This part carries the three battery-side diodes of an alternator rectifier and brings their current out through the housing wall. Datum: first fixing axis at the housing's boss faces; x toward the second fixing, y up, z toward the rotor. Sizes in mm.

- Clamped at (0, 0) and (85, 0) between z 14.5 and 24.5, within ±0.05, by 0.8 kN. Insulating sleeves, 10.6 across, pass through.
- Press-fit diodes, 12.77 over the knurl, 6.7 high, at x 25, 45, 65, y 11.5; mouths at z 21.
- Stud on (106, 0): 14 head on z 21, then a knurl 7.7 × 8, then a 6.8 shank.
- A terminal bush, 15 × 7, bears at z −14.5 with 5.8 kN. The cable pulls 150 N sideways at z −28.5.
- An insulating tube surrounds the way out: bore 16.3 at z 14, 15.3 at z −14.
- Earthed metal: between the fixings below y −2, above z 10 only beyond 12.5 from their axes; up to z 10 also within 9.5 of both axes, and an earth screw's eye, 12 across, on (89, −18.5). Air gap 1.5.
- 100 W, into 100 °C air along z. Yearly need: 200,000.

The part must cool diodes and also carry a 5.8 kN terminal load, so I cast both functions in one piece of aluminium A380.

- The output post is 16 mm across at its root and tapers by 1° a side with the tube round it. Its milled end has 136 mm², so the bush presses with 43 MPa. It stands on an ear 18 mm wide and 6.5 mm thick, which the cable's 150 N × 46 mm bends by 55 MPa when it pulls along x.
- The stud's hole is 7.5 mm for the first 10 mm, which gives the knurl 0.2 mm to bite into, and 7.2 mm beyond, clear of the shank.
- Seventeen fins at a pitch of 5 mm follow the air. They are 2.3 mm thick at the parting and about 1.6 mm at the deepest tips.
- Fins beside and above the second fixing start further out, which leaves 3.1 mm of air to the earthed metal there.
- The diode bores are reamed to 12.675 mm. The lugs are milled on both faces, since a cast face would not hold ±0.05 mm.

The part in CadQuery (millimetres):

```python
"""Positive heat sink. Z = 0 is the lugs' face toward the rotor, 24.5 from the housing's boss faces."""

import math

import cadquery as cq

DRAFT = 1
CORE_DRAFT = 2
EDGE = 0.5  # radius or chamfer of outer edges
LEAD_IN = 0.4  # chamfer at the mouths of the diode and stud holes
MOUNT_PITCH = 85  # between the two fixing axes
LUGS = [(0, 0), (MOUNT_PITCH, 0)]
LUG_D, LUG_T, SPACER_T = 19, 10, 4.5
PLUS_PARTING = -LUG_T
MINUS_PARTING = PLUS_PARTING - SPACER_T
EARTH_FACE = MINUS_PARTING - LUG_T
FIRST_DIODE, DIODE_PITCH, DIODE_ROW = 25, 20, 11.5
PHASES = [FIRST_DIODE + k * DIODE_PITCH for k in range(3)]
SINK_FACE = -3.5
SPINE_Y, SPINE_ANGLE, SPINE_T = 9, 6.5, 4.5  # at the first fin
CUP_D, BORE_D, BORE_DEPTH = 18, 12.675, 7  # 0.499 inch reamer, for the standard bore of 12.67 to 12.70
RELIEF_D, RELIEF_DEPTH = 12.3, 8  # run-out for the reamer
CUP_FLOOR = -15
FIRST_FIN, FIN_PITCH, FIN_T, FIN_R, ROOT_R = 12.5, 5, 2.3, 2, 0.8
INNER, BESIDE_LUG, OVER_LUG = 2, 5.5, 12.5  # inner edges of the fins, 3 or more clear of the earthed metal
PLUS_FINS = [(BESIDE_LUG, 21, -24.5), (INNER, 28, -24.5), (INNER, 29, -27.5), (INNER, 29.5, -29), *4 * [(INNER, 30, -30.5)],
             *4 * [(INNER, 32, -30.5)], (BESIDE_LUG, 32, -30.5), *4 * [(OVER_LUG, 32, -30.5)]]
FINS = [FIRST_FIN + k * FIN_PITCH for k in range(len(PLUS_FINS))]
FIN_FOOT = 6.5
PAD_FACE = -31.2
PLUS_PAD = 10
GATE_FLAT = 0.4
ARM_TOP = 9  # from lug to spine
SLEEVE_HOLE = 10.8
STUD_OFFSET, EAR_D = 21, 18
STUD_HOLE, GRIP_HOLE, GRIP_DEPTH = 7.2, 7.5, 10  # the post is clear of the stud, which grips in the ear
STUD_AT = (MOUNT_PITCH + STUD_OFFSET, 0)
POST_D, POST_END = 16, -39  # the cable's nut, at 7 N m, draws the alternator's terminal bush of 15 x 7 against this face


def drafted(outline, start, *ends, angle=DRAFT):
    """A sketch drawn along Z from one level to one or two others, narrowing by the draft."""
    base = cq.Workplane("XY", origin=(0, 0, start)).placeSketch(outline)
    solids = []
    for end in ends:
        solids += base.extrude(end - start, combine=False, taper=angle).solids().vals()
    return cq.Workplane("XY").newObject(solids)


def discs(places, d):
    return cq.Sketch().push(places).circle(d / 2)


def bars(places, low, high, width=FIN_T):
    return cq.Sketch().push([(x, (low + high) / 2) for x in places]).rect(width, high - low)


def spine_y(x):
    return SPINE_Y + (x - FIRST_FIN) * math.tan(math.radians(SPINE_ANGLE))


def comb(z):
    """Outline of the spine and fins at one level, narrowed by the draft from the parting."""
    inset = abs(z - PLUS_PARTING) * math.tan(math.radians(DRAFT))
    half_fin = FIN_T / 2 - inset
    half_spine = (SPINE_T / 2 - inset) / math.cos(math.radians(SPINE_ANGLE))
    under, over = [], []
    for x, (inner, height, _) in zip(FINS, PLUS_FINS):
        left, right = x - half_fin, x + half_fin
        under += [(left, spine_y(left) - half_spine), (left, inner + inset),
                  (right, inner + inset), (right, spine_y(right) - half_spine)]
        over += [(left, spine_y(left) + half_spine), (left, height - inset),
                 (right, height - inset), (right, spine_y(right) + half_spine)]
    points = under[1:-1] + over[-2:0:-1]  # the spine ends inside the outer fins
    wire = cq.Wire.makePolygon([cq.Vector(x, y, z) for x, y in points], close=True)
    roots = [v for v in wire.Vertices() if abs(v.Y - spine_y(v.X)) < (SPINE_T + ROOT_R) / 2]
    return wire.fillet2D(ROOT_R + inset, roots)


# Spine and fins
fins = [(x, *size) for x, size in zip(FINS, PLUS_FINS)]
levels = [SINK_FACE, PLUS_PARTING, EARTH_FACE]
sink = cq.Workplane("XY", obj=cq.Solid.makeLoft([comb(z) for z in levels], True))
for x, inner, height, rear in fins:
    if rear < EARTH_FACE:
        sink = sink.union(drafted(bars([x], max(inner, FIN_FOOT), height), PLUS_PARTING, rear))
tips = [
    sink.edges(cq.selectors.NearestToPointSelector((x, height, z))).val()
    for x, _, height, rear in fins
    for z in (rear, SINK_FACE)
]
sink = sink.newObject(tips).fillet(FIN_R)

# Pads, diode cups and arms
arms = bars([FINS[1] / 2, MOUNT_PITCH - FINS[1] / 2], INNER, ARM_TOP, FINS[1])
sink = (
    sink.union(drafted(bars(FINS[3:10], FIN_FOOT, PLUS_PAD), PLUS_PARTING, PAD_FACE))
    .union(drafted(discs([(x, DIODE_ROW) for x in PHASES], CUP_D), PLUS_PARTING, SINK_FACE, CUP_FLOOR))
    .union(drafted(arms, PLUS_PARTING, SINK_FACE))
)

# Lugs
lugs = (
    cq.Workplane("XY", origin=(0, 0, PLUS_PARTING))
    .pushPoints(LUGS)
    .circle(LUG_D / 2)
    .extrude(LUG_T, taper=DRAFT)
    .faces(">Z")
    .edges()
    .fillet(EDGE)
)
gate = (
    cq.Workplane("YZ", origin=(GATE_FLAT - LUG_D / 2, 0, 0))
    .rect(2 * LUG_D, 4 * LUG_T)
    .extrude(-LUG_D)
)
sink = sink.union(lugs.cut(gate))  # the gate is ground off here

# Diode bores
diodes = [(x, DIODE_ROW) for x in PHASES]
sink_face = cq.Workplane("XY", origin=(0, 0, SINK_FACE))
sink = (
    sink.copyWorkplane(sink_face)
    .pushPoints(diodes)
    .cskHole(BORE_D, BORE_D + 2 * LEAD_IN, 90, BORE_DEPTH)
    .pushPoints(diodes)
    .hole(RELIEF_D, RELIEF_DEPTH)
)

# Ear and post for the stud
ear = (
    cq.Workplane("XY", origin=(MOUNT_PITCH + STUD_OFFSET / 2, 0, PLUS_PARTING))
    .slot2D(STUD_OFFSET + EAR_D, EAR_D)
    .extrude(SINK_FACE - PLUS_PARTING, taper=DRAFT)
)
sink = (
    sink.union(ear)
    .union(drafted(discs([STUD_AT], POST_D), PLUS_PARTING, POST_END))
    .cut(drafted(discs(LUGS, SLEEVE_HOLE), PLUS_PARTING, 0, angle=-CORE_DRAFT))
)
sink = (
    sink.copyWorkplane(sink_face)
    .pushPoints([STUD_AT])
    .cskHole(GRIP_HOLE, GRIP_HOLE + 2 * LEAD_IN, 90, GRIP_DEPTH)
    .pushPoints([STUD_AT])
    .hole(STUD_HOLE)
)

result = sink
```
